A wire feeder is mounted on the front of an upright bracket plate, 6 mm thick, that sticks out sideways from its foot. The plate's top edge is straight and level, 367 mm long; next to the foot the plate is only 70 mm deep. The foot is an upright plate too, 6 mm thick; it rises 9 mm above that top edge and reaches 47 mm behind the bracket plate's back. Hoses pull the feeder to front and back with up to 100 N, 257 mm from the foot, and the plate sways. Stiffen it along the top edge. Hoses and wire rise close in front of the plate, so that side must stay free; behind it there is room. The yearly number is 40.

The plate is strong up and down but thin from front to back. At its 70 mm neck its second moment that way is 70 x 6³ / 12 = 1,260 mm⁴, and 100 N moves the feeder about 2 mm.

A flat strip laid on the top edge turns plate and strip into an angle section. At 40 x 6 mm the strip alone brings 6 x 40³ / 12 = 32,000 mm⁴, 25 times as much. It runs the full 367 mm, so that it can also be welded to the foot and carry the sideways moment straight into it.

Its front edge is flush with the plate's front, and 34 mm stand out behind, away from the hoses. It is cut by laser from 6 mm S235, the plate's own thickness. A plain rectangle needs no bending and has no wrong way round.

CAD program (build123d, mm):

```python
"""Booster rib, as it lies on the bracket: x = 0 is the back of the 6 mm foot, y = 0 the plate's front, z = 0 its top edge; y runs to the back."""

from build123d import *

DOWN = (Align.CENTER, Align.CENTER, Align.MAX)
BOOSTER_T = 6
BOOSTER_PLATE = [(-BOOSTER_T, 0), (-373, 0), (-373, -380), (-353, -400), (-160, -400), (-160, -130), (-70, -70), (-BOOSTER_T, -70)]
BOOSTER_RIB = (40, 6)


def drill(places, d, depth):
    with Locations(*places):
        Cylinder(d / 2, depth, align=DOWN, mode=Mode.SUBTRACT)


def pierce(places, d, thickness):
    """Holes through a plate that lies on z = 0."""
    drill([Pos(place.position.X, place.position.Y, thickness) for place in places], d, thickness)


def prism(points, start, end, at=Pos(), mode=Mode.ADD):
    plane = Plane(at * Pos(0, 0, start))
    with BuildSketch(plane) as outline:
        Polygon(*points, align=None)
    extrude(outline.sketch, end - start, dir=plane.z_dir, mode=mode)


def between(x0, x1, y0, y1):
    return [(x0, y0), (x1, y0), (x1, y1), (x0, y1)]


def blank(outline, thickness, *holes):
    with BuildPart() as part:
        prism(outline, 0, thickness)
        for places, d in holes:
            pierce(places, d, thickness)
    return part.part


result = blank(between(BOOSTER_PLATE[1][0], -BOOSTER_T, 0, BOOSTER_RIB[0]), BOOSTER_RIB[1])
```
